In a cleaning robot, dirty air runs to the bin low down, and filtered air returns above it to the fan. This piece parts the two ways. Datum: body centre at floor level, y to the rear.

- Below: close an open duct, |x| up to 36, y 32 to 61, rim at z 43.
- Fan inlet: 26 mm across at (0, −8), top face z 41. A foam ring, 40 outside, 28 inside and 3 thick, seals it.
- Above: a cover with 1.6 mm walls needs a flat seat and must be located. It is open toward the bin at y 61.3.
- Posts for 2.9 mm screws end at z 43, at (±36.5, −8) and (±42.5, 51).
- Suction up to 2,000 Pa on either face.
- 60,000 a year.

A single flat plate can be the lower duct's roof, the upper duct's floor and the face that the fan's foam ring seals on. It is injection moulded in ABS, 2 mm thick, and lies on the posts from z 43 to 45.

That puts it 2 mm above the fan, so the 3 mm foam ring is squeezed by a third. The air hole is 27 mm, slightly wider than the inlet, so that a small offset doesn't cover it.

At 2,000 Pa a strip across the 72 mm duct sees 0.002 × 72² / 8 = 1.3 N mm per millimetre of length, or 1.9 MPa. It needs no ribs. The outline narrows toward the fan, and four ears reach the posts with 3.3 mm holes. A rim 1.2 mm high runs just inside the cover's walls and locates it; it stops short of the open rear end.

The part in OpenSCAD (millimetres):

```openscad
// Fan deck.

$fn = 96;

SIDES = [1, -1];
WALL = 2;
CLEAR = 3.3;
DUCT_X = 36;
DUCT_TOP = 43;
FAN_Y = -8;
FAN_INLET = 26;
DECK_EARS = [for (p = [[36.5, -8], [42.5, 51]], s = SIDES) [s * p[0], p[1]]];
BAY_Y = 61.3;
RIDGE = 1.2;
eps = 0.01;

// The corners of one half, followed by those of the half mirrored in x.
function paired(half) = concat(
    half,
    [for (i = [len(half) - 1 : -1 : 0]) [-half[i][0], half[i][1], half[i][2]]]
);

function unit(v) = v / norm(v);
function xy(c) = [c[0], c[1]];

// The points of the arc of radius r that rounds corner p between a and b.
function arc(a, p, b, r) =
    let (
        u = unit(a - p),
        v = unit(b - p),
        corner = acos(u * v),
        centre = p + unit(u + v) * r / sin(corner / 2),
        start = p + u * r / tan(corner / 2) - centre,
        from = atan2(start[1], start[0]),
        turn = (180 - corner) * sign(v[0] * u[1] - v[1] * u[0]),
        n = ceil(abs(turn) * $fn / 360)
    )
    [for (i = [0 : n]) centre + r * [cos(from + turn * i / n), sin(from + turn * i / n)]];

// A polygon of corners [x, y, radius]; a radius of 0 leaves the corner sharp.
module outline(corners) {
    n = len(corners);
    polygon([
        for (i = [0 : n - 1])
            let (c = corners[i])
            each c[2] > 0
                ? arc(xy(corners[(i + n - 1) % n]), xy(c), xy(corners[(i + 1) % n]), c[2])
                : [xy(c)]
    ]);
}

module discs(places, d) {
    for (p = places) translate(p) circle(d = d);
}

module slot(a, b, width) {
    hull() discs([a, b], width);
}

module hood_plan(inset = 0) {
    outline(paired([
        [DUCT_X + 2.1 - inset, BAY_Y + 2 * inset, 0],
        [DUCT_X + 2.1 - inset, 30, 20],
        [24 - inset, FAN_Y - 24 + inset, 19 - inset]
    ]));
}

module deck_ears() {
    for (p = DECK_EARS) slot(p, [p[0] * 0.7, p[1]], 7);
}

union() {
    translate([0, 0, DUCT_TOP])
        linear_extrude(WALL)
            difference() {
                union() {
                    hood_plan();
                    deck_ears();
                }
                discs([[0, FAN_Y]], FAN_INLET + 1);
                discs(DECK_EARS, CLEAR);
            }

    translate([0, 0, DUCT_TOP + WALL - eps])
        linear_extrude(RIDGE + eps)
            difference() {
                hood_plan(1.9);
                hood_plan(3.1);
                translate([-50, 56]) square([100, 14]);
            }
}
```
